Please close the back of the robot's body. The electronics inside get warm and have no fan, so air must pass, but fingers and stones must stay out.

Everything is measured from the middle of the rear frame, which is 315 mm wide and 300 mm high outside. Its members are 30 mm wide all round, with 12 x 7 mm slots every 20 mm along a line 19 mm in from the outer edge, and the panel lies against their inner faces and stiffens them. On the centreline, 9.5 mm above the middle, an M8 pin comes through a steel strip outside the frame. Its 16 mm washer must bear on that strip and not on your panel, and its 13 mm nut is tightened from inside with a socket. The air is dusty and sometimes wet. We need five a year.

Air in and fingers out means perforated sheet: 5 mm holes at 8 mm staggered pitch leave 35% open. A turret punch makes the holes and parts the outline with standard tools, which suits five a year. The sheet is 1 mm DC01, which punches cleanly and can be spot welded to the steel frame, so the panel also braces it against racking.

The panel measures 307 x 292 mm, 4 mm inside the frame's outer edge all round. The holes begin well inside that edge and leave at least 19 mm of plain sheet for the spot welds, which go between the members' slots.

A 28 mm hole round the pin lets the washer through to the strip and leaves room for the socket. The perforations stay at least 2.5 mm from its rim, so no thin slivers are left there. The coat goes on with the frame's, after welding.

The model, in FreeCAD:

```python
"""Rear panel, drawn flat round the middle of the rear frame: X points up, Y across, and Z into the body from the members' inner faces."""

import math
import FreeCAD as App
import Part
from FreeCAD import Vector


def sin(angle):
    return math.sin(math.radians(angle))


def cos(angle):
    return math.cos(math.radians(angle))


WHEEL_D = 175
LEG_ANGLE, LEG_L, APEX = 40, 547, 4.5  # the robot's legs; they set its heights above the ground
AXLE_Z = WHEEL_D / 2
PIVOT_Z = AXLE_Z + LEG_L * sin(LEG_ANGLE) - APEX
BODY_W = 315
BODY_H = 300
HALF = BODY_W / 2
BOTTOM = PIVOT_Z - 39.5
MIDDLE = BOTTOM + BODY_H / 2
MESH_T, MESH_HOLE, MESH_PITCH, MESH_INSET = 1, 5, 8, 4
MESH_ROW = MESH_PITCH * cos(30)
END_MARGIN = 26
BAR_Z = PIVOT_Z + 120


def pierced(outline, holes):
    """A flat outline with round holes (u, v, d)."""
    points = [Vector(u, v, 0) for u, v in outline]
    wires = [Part.makePolygon(points + points[:1])]
    for u, v, d in holes:
        wires.append(Part.Wire(Part.makeCircle(d / 2, Vector(u, v, 0))))
    return Part.makeFace(wires, "Part::FaceMakerBullseye")


def rectangle(u0, u1, v0, v1):
    return [(u0, v0), (u1, v0), (u1, v1), (u0, v1)]


def perforation(field, through=(0, 0), plain=()):
    """Staggered holes within a convex field, one of them at through, leaving the round patches (u, v, d) plain."""
    reach = int(max(math.dist(p, through) for p in field) / MESH_ROW) + 1
    grid = [(through[0] + (i + j % 2 / 2) * MESH_PITCH, through[1] + j * MESH_ROW) for j in range(-reach, reach + 1) for i in range(-reach, reach + 1)]
    for a, b in zip(field, field[1:] + field[:1]):
        grid = [(u, v) for u, v in grid if (b[0] - a[0]) * (v - a[1]) >= (b[1] - a[1]) * (u - a[0])]
    return [(u, v, MESH_HOLE) for u, v in grid if all(math.dist((u, v), p[:2]) > p[2] / 2 + MESH_HOLE for p in plain)]


def end_outline(height, inset):
    return rectangle(inset - height / 2, height / 2 - inset, inset - HALF, HALF - inset)


def end_panel(height, holes=()):
    mesh = perforation(end_outline(height, END_MARGIN), plain=holes)
    return pierced(end_outline(height, MESH_INSET), mesh + list(holes)).extrude(Vector(0, 0, MESH_T))


result = end_panel(BODY_H, [(BAR_Z - MIDDLE, 0, 28)])
Part.show(result)
```
